- Links a hoist's ball nut to the hollow shaft that hangs below it. The whole lifted load passes through this part.
- Datum: the face on which the nut's flange lies, looking up.
- Ball nut: body 75 mm across, reaching 90 mm down; flange 124 mm across and 18 mm thick, with six holes of 13.5 mm on a circle of 100.
- Shaft: 90 mm across, threaded M90 x 2 over its last 45 mm. Its end stands 95 mm below the datum, on the same axis.
- A ball screw of 50 mm runs through all of it.
- Room: on one of the two hoists, a gear's hub lies 149 mm below the datum.
- Load: 90 kN at the hoist's peak, pulling the shaft down and away from the nut.
- Indoors, dry, in view. Two per machine, 60 a year.

A ball nut with its flange on top and a threaded shaft below call for a plain sleeve with a different joint at each end. It is turned from C45 hollow bar, so little has to be bored out, and the bores are cut on one axis.

The upper bore of 75.1 mm takes the nut's body. Because the load pulls the housing away from the flange, six M12 screws carry it: 90 / 6 = 15 kN each, or 178 MPa on 84 mm². Their threads are 32 mm deep.

The lower end is tapped M90 x 2 for the shaft's full 45 mm, with 5 mm between the shaft's end and the nut. At 140 mm long, the sleeve ends 9 mm above the gear.

The outside of 135 mm supports the whole flange. The thinnest section, round the M90 thread, sees 90,000 N / 7,950 mm² = 11 MPa.

CAD program (build123d, mm):

```python
"""Lift nut housing."""

from math import cos, radians, sin
from build123d import *

UP = (0, 0, 1)
RIGHT = (1, 0, 0)
BACK = (0, 1, 0)
WAY = {"X": RIGHT, "Y": BACK, "Z": UP}
CENTRE = ((0, 0),)
CUT = Mode.SUBTRACT


def polar(r, angle, about=(0, 0)):
    return about[0] + r * cos(radians(angle)), about[1] + r * sin(radians(angle))


def circle(n, d, start=0, about=(0, 0)):
    return [polar(d / 2, start + 360 * k / n, about) for k in range(n)]


LIFT_SHAFT = 90
NUT_HOUSING_H = 140
LIFT_NUT_HOLES = circle(6, 100)


def across(axis, level):
    return {"X": Plane.YZ.offset(level), "Y": Plane.XZ.offset(-level), "Z": Plane.XY.offset(level)}[axis]


def boss(d, lo, hi, places=CENTRE, axis="Z", mode=Mode.ADD):
    with BuildSketch(across(axis, lo)) as sketch:
        with Locations(*places):
            Circle(d / 2)
    extrude(sketch.sketch, hi - lo, dir=WAY[axis], mode=mode)


def holes(d, lo, hi, places=CENTRE, axis="Z"):
    boss(d, lo, hi, places, axis, CUT)


def ring(outer, inner, lo, hi, places=CENTRE, axis="Z", mode=Mode.ADD):
    with BuildSketch(across(axis, lo)) as sketch:
        with Locations(*places):
            Circle(outer / 2)
            Circle(inner / 2, mode=CUT)
    extrude(sketch.sketch, hi - lo, dir=WAY[axis], mode=mode)


with BuildPart() as p:
    ring(135, 75.1, -NUT_HOUSING_H, 0)
    holes(LIFT_SHAFT - 2, -NUT_HOUSING_H, 50 - NUT_HOUSING_H)
    holes(LIFT_SHAFT, -NUT_HOUSING_H, 45 - NUT_HOUSING_H)
    holes(12, -32, 0, LIFT_NUT_HOLES)

result = p.part
```
